The body of a copper chocolate pot holds the drink and carries every other piece. Heights are from the table.

- Hold 0.9 litre below 188 mm, at up to 100 °C over a flame, with no bare copper against the drink.
- Between 64 and 190 mm, be a straight cone, 80.4 mm across at 99 mm and closing upward at 4.5° a side. Spout, handle plate and hinge are shaped to it.
- Spout: a 42 mm opening at 99 mm, a quarter-turn clockwise from the handle, seen from above.
- Handle plate, covering 64 to 116 mm: 4 mm rivets at 104.5 mm, 23° either side of the handle's line, and at 80 mm on that line. It brings 5.9 Nm.
- Hinge leaf: on the handle's line, above 154 mm.
- Rim: top at 192 mm, holding a 2 mm wire hoop of 68 mm mean diameter.
- Foot: hold a disc 131.6 mm across and 0.8 mm thick, 0.8 mm above the table.
- 1,000 a year, without deep-drawing tools.

The neighbours fix the upper cone and the foot; the line between them is free. I use 0.8 mm copper, tinned inside. A sheet is rolled to a plain cone and butt-welded, and its waist is spun down onto a mandrel. The reduction is only 1.28 to 1, and the shape opens steadily toward the foot, so it comes off the mandrel.

A bend of 195 mm radius leads from the straight wall into the bell, which brings the volume to about a litre.

The rim rolls outward 295° round the wire, leaving a smooth 64.4 mm mouth. The foot turns out, then folds back 2.5 mm under the disc, so the fold carries the drink's weight and solder only has to seal.

The weld lies 8° from the handle's line, where it passes between the rivet holes. Its crown stands 0.15 mm proud and is filed flush under plate and hinge, so both lie close.

The model, in OpenSCAD:

```openscad
// Body.

$fn = 96;
BODY_FN = 144; // facets round the body
SAG = 0.01; // of the chords in the section's arcs

THIN = 0.8; // sheet of body, bottom, spout and lid
SEAM_R = 1.5 * THIN; // outside of an edge that is folded round another sheet
FOOT_R = 67;
BODY_H = 192;
NECK_R = 33;
TAPER = 4.5;
FLARE_Z = 48; // the straight wall bends into the bell
FLARE_R = 195;
BELL = [50, 21];
BELL_R = 57;
CREASE_R = 65;
FOOT_LAP = 2.5; // the foot's edge is closed under the bottom
BOTTOM_R = FOOT_R - SEAM_R; // a plain disc
WIRE_D = 2; // wire in the rolled rim
WIRE_Z = BODY_H - THIN - WIRE_D / 2;
ROLL_ANGLE = 295;
OUTLET_Z = 99;
OUTLET_D = 42; // it ends where the spout's flange meets the wall
WELD_TURN = -8; // the seam's dressed crown; it passes between the rivets
WELD_W = 2;
WELD_H = 0.15;
WELD_SPANS = [[3, 70], [117, 154]]; // heights; it is filed flush under handle plate and hinge
SPOUT_TURN = -90; // square to the handle
HANDLE_Z = 104.5;
RIVETS = [[-23, HANDLE_Z], [23, HANDLE_Z], [0, 80]]; // [degrees, z] on the wall
RIVET_HOLE = 4.2;

// Outside radius of the straight part of the wall.
function wall_r(z) = NECK_R + (WIRE_Z - z) * tan(TAPER);

// A place on the wall, so many degrees from the handle, with its z pointing outward.
module on_wall(turn, z) {
    rotate([0, 0, turn])
        translate([wall_r(z), 0, z])
            rotate([0, 90 - TAPER, 0])
                children();
}

// The arc [r, z, radius, from angle, to angle] that rounds a left-hand corner.
function rounded(before, corner, after, radius) =
    let (
        h1 = atan2(corner[1] - before[1], corner[0] - before[0]),
        h2 = atan2(after[1] - corner[1], after[0] - corner[0]),
        reach = radius / cos((h2 - h1) / 2),
        middle = (h1 + h2) / 2 + 90
    )
    [corner[0] + reach * cos(middle), corner[1] + reach * sin(middle), radius, h1 - 90, h2 - 90];

// Points of the arc that runs at a distance to the right of the given one.
function beside(arc, distance) =
    let (
        start = arc[3],
        end = arc[4],
        radius = arc[2] + (end > start ? distance : -distance),
        steps = ceil(abs(end - start) / (2 * acos(1 - SAG / arc[2])))
    )
    [for (i = [0:steps])
        let (a = start + (end - start) * i / steps)
        [arc[0] + radius * cos(a), arc[1] + radius * sin(a)]];

function reversed(list) = [for (i = [len(list) - 1:-1:0]) list[i]];

// The outside of the body, from the neck down the bell to the crease at the foot
neck = [NECK_R, WIRE_Z];
flare = [wall_r(FLARE_Z), FLARE_Z];
crease = [CREASE_R, 2 * SEAM_R];
foot = [BOTTOM_R, 2 * SEAM_R];
side = [
    rounded(neck, flare, BELL, FLARE_R),
    rounded(flare, BELL, crease, BELL_R),
    rounded(BELL, crease, foot, THIN)
];
roll = [
    NECK_R + WIRE_D / 2 * cos(TAPER),
    WIRE_Z + WIRE_D / 2 * sin(TAPER),
    WIRE_D / 2,
    TAPER - 180 - ROLL_ANGLE,
    TAPER - 180
];
fold = [BOTTOM_R, SEAM_R, SEAM_R, 90, -90];

// the sheet's section: up the inside, round the roll and down the outside
arcs = concat([roll], side, [fold]);
inside = [for (arc = reversed(arcs)) each reversed(beside(arc, THIN))];
outside = [for (arc = arcs) each beside(arc, 0)];
section = concat(
    [[BOTTOM_R - FOOT_LAP, 0], [BOTTOM_R - FOOT_LAP, THIN]],
    inside,
    outside
);

// A line down the wall, at a depth under its outside.
function wall_line(depth) = concat(
    [neck - depth * [cos(TAPER), sin(TAPER)]],
    beside(side[0], depth),
    beside(side[1], depth),
    [beside(side[2], depth)[0]]
);

// the seam's crown: an ellipse that follows the wall
module weld() {
    turns = [0:15:345];
    lines = [for (t = turns)
        [for (p = wall_line(WELD_H + 2 * WELD_H * cos(t)))
            [p[0], WELD_W / 2 * sin(t), p[1]]]];
    n = len(lines);
    m = len(lines[0]);
    polyhedron(
        points = [for (line = lines) each line],
        faces = concat(
            [[for (j = [0:n - 1]) j * m]],
            [[for (j = [n - 1:-1:0]) j * m + m - 1]],
            [for (j = [0:n - 1], i = [0:m - 2])
                let (k = (j + 1) % n)
                [j * m + i, j * m + i + 1, k * m + i + 1, k * m + i]]
        ),
        convexity = 4
    );
}

module body() {
    difference() {
        union() {
            rotate_extrude(convexity = 10, $fn = BODY_FN)
                polygon(section);
            for (span = WELD_SPANS)
                rotate([0, 0, WELD_TURN])
                    intersection() {
                        weld();
                        translate([0, 0, span[0]])
                            cylinder(r = FOOT_R, h = span[1] - span[0]);
                    }
        }
        on_wall(SPOUT_TURN, OUTLET_Z)
            cylinder(d = OUTLET_D, h = NECK_R, center = true);
        for (rivet = RIVETS)
            on_wall(rivet[0], rivet[1])
                cylinder(d = RIVET_HOLE, h = 4 * THIN, center = true);
    }
}

body();
```
